Holds the four sockets where a test rig's cables meet those of its control cabinet.

- Datum: the centreline of a steel post's flat face, 160 mm wide, at the height of two tapped M4 holes 55 mm to either side.
- Socket places across the face: −54, −17, 17 and 54 mm. The threads are M20, M16, M16 and M20, in that order.
- Plugs go in from above. The sockets' tails reach 18 mm down, and three of the rig's cables rise along the post from below.
- Nuts under the sockets: 30 mm across flats for M20, 24 mm for M16. A spanner must reach them.
- Load: a careless push or pull of 100 N on one plug.
- Laboratory, wiped clean, often knocked.
- Ten a year.

Plugs entering from above need a level shelf, and the post offers an upright face, so the panel is an angle. One laser-cut blank with one bend makes it. At ten a year no tool would pay.

The sheet is 2 mm stainless, which needs no paint that knocks could chip. A 100 N push on an end plug acts 40 mm from the upright leg and spreads over some 60 mm of the bend: 100 x 40 / (60 x 2² / 6) = 100 MPa, about half its yield strength of 200 MPa.

The shelf is 150 mm wide and reaches 70 mm from the post. The sockets stand 42 mm out, which leaves over 20 mm between the largest nut and the upright leg. Their holes are 0.5 mm over the thread.

The upright leg is 60 mm high. Its two 4.5 mm holes lie 40 mm below the shelf's top, clear of the 18 mm tails. The panel is tumbled to take off the laser's burr. Tumbling alone would leave the shelf's two outer corners square, and they stand out at knee height, where a leg can strike them. So they are cut to a radius of 10 mm in the blank.

The model, in CadQuery:

```python
"""Connector panel. The origin lies on the post's face at the shelf's top, 40 mm above the brief's datum; x points away from the post, z up."""

import cadquery as cq

CLEARANCE = {4: 4.5}
PANEL_W, PANEL_H, PANEL_REACH, PANEL_T, PANEL_R = 150, 60, 70, 2, 10
PANEL_SCREWS, PANEL_SCREW_DROP, SOCKET_OUT = 110, 40, 42
SOCKETS = {"power": (-54, 20), "encoder": (-17, 16), "switches": (17, 16), "stop": (54, 20)}  # y, thread in the panel
SOCKET_PLAY = 0.5

panel = (
    cq.Workplane("XZ")
    .moveTo(0, -PANEL_H)
    .lineTo(0, -2 * PANEL_T)
    .tangentArcPoint((2 * PANEL_T, 0), relative=False)
    .lineTo(PANEL_REACH, 0)
    .lineTo(PANEL_REACH, -PANEL_T)
    .lineTo(2 * PANEL_T, -PANEL_T)
    .tangentArcPoint((PANEL_T, -2 * PANEL_T), relative=False)
    .lineTo(PANEL_T, -PANEL_H)
    .close()
    .extrude(PANEL_W / 2, both=True)
    .edges("|Z and >X")
    .fillet(PANEL_R)  # the shelf's outer corners, at knee height
)

screw_holes = (
    cq.Workplane("YZ")
    .center(0, -PANEL_SCREW_DROP)
    .rarray(PANEL_SCREWS, 1, 2, 1)
    .circle(CLEARANCE[4] / 2)
    .extrude(PANEL_T)
)
panel = panel.cut(screw_holes)

for y, m in SOCKETS.values():
    socket = cq.Workplane("XY").center(SOCKET_OUT, y).circle((m + SOCKET_PLAY) / 2).extrude(-PANEL_T)
    panel = panel.cut(socket)

result = panel
```
